A fence slides sideways along the rear of a flat base and must stay square to it within 0.25°. This part is fixed under the fence and bears on the base's rear edge.

Take the datum on that edge, at the level of the base's top, under the fence's centre line. The fence is 76.2 mm wide, its underside is at datum height, and it ends 19.05 mm behind the edge. Three T-slots run front to back in its underside, one on centre and one 19.05 mm to either side, 7.5 mm deep with 7.3 mm mouths. They take 1/4-20 nuts.

The machine table lies 12.7 mm below the datum; stay at least 2 mm above it. A second fence limits you to 95 mm either side of centre. Expect wood dust and hand loads only. We need 2,000 a year.

Squareness comes from bearing length, so the track is 149.2 mm long, nearly twice the fence's width. An error of 0.25° then shows as 0.65 mm from end to end, which can be seen and corrected against a try square.

It is a 6063-T6 extrusion, sawn, drilled and anodised: a constant section needs no machining on its bearing face. At 19.05 mm wide it ends flush with the fence. At 9.5 mm high it clears the table by 3.2 mm.

Two 6.8 mm holes, 38.1 mm apart, meet the fence's slots. They are countersunk from below at 82° to 12.9 mm, so a 12 mm flat head lies 0.5 mm inside the face. The section has a T-slot in its top, 4.9 mm deep. The 4.6 mm floor beneath it holds the 3.5 mm countersink. Because the fence's slots run front to back, the track can be swung square before the screws are tightened.

The model, in CadQuery:

```python
"""Squaring track, the way up it is fitted.

The origin is the middle of the underside, 9.525 mm behind the brief's datum
and 9.525 mm below it. x runs along the base's rear edge, y to the rear, z up.
"""

import cadquery as cq

INCH = 25.4
UPWARD = (True, True, False)
HEAD_ANGLE = 82
BOLT_HOLE = 6.8
COUNTERSINK_D = 12.9
T_PITCH = 0.75 * INCH
T_MOUTH = 7.3
T_WIDTH = 11.6
PROFILE_R = 0.4
TRACK_L, TRACK_W = 5.875 * INCH, 0.75 * INCH
TRACK_H, TRACK_LIP, TRACK_DEPTH = 3 / 8 * INCH, 1.8, 4.9


def t_slot(lip, depth):
    mouth = cq.Workplane("XY", origin=(0, 0, TRACK_H - lip)).box(
        TRACK_L, T_MOUTH, lip, centered=UPWARD
    )
    head = cq.Workplane("XY", origin=(0, 0, TRACK_H - depth)).box(
        TRACK_L, T_WIDTH, depth - lip, centered=UPWARD
    )
    return mouth.union(head)


track = (
    cq.Workplane("XY")
    .box(TRACK_L, TRACK_W, TRACK_H, centered=UPWARD)
    .cut(t_slot(TRACK_LIP, TRACK_DEPTH))
    .edges("|X")
    .fillet(PROFILE_R)
)

track = (
    track.faces("<Z")
    .workplane(origin=(0, 0, 0))
    .rarray(2 * T_PITCH, 1, 2, 1)
    .cskHole(BOLT_HOLE, COUNTERSINK_D, HEAD_ANGLE)
)

result = track
```
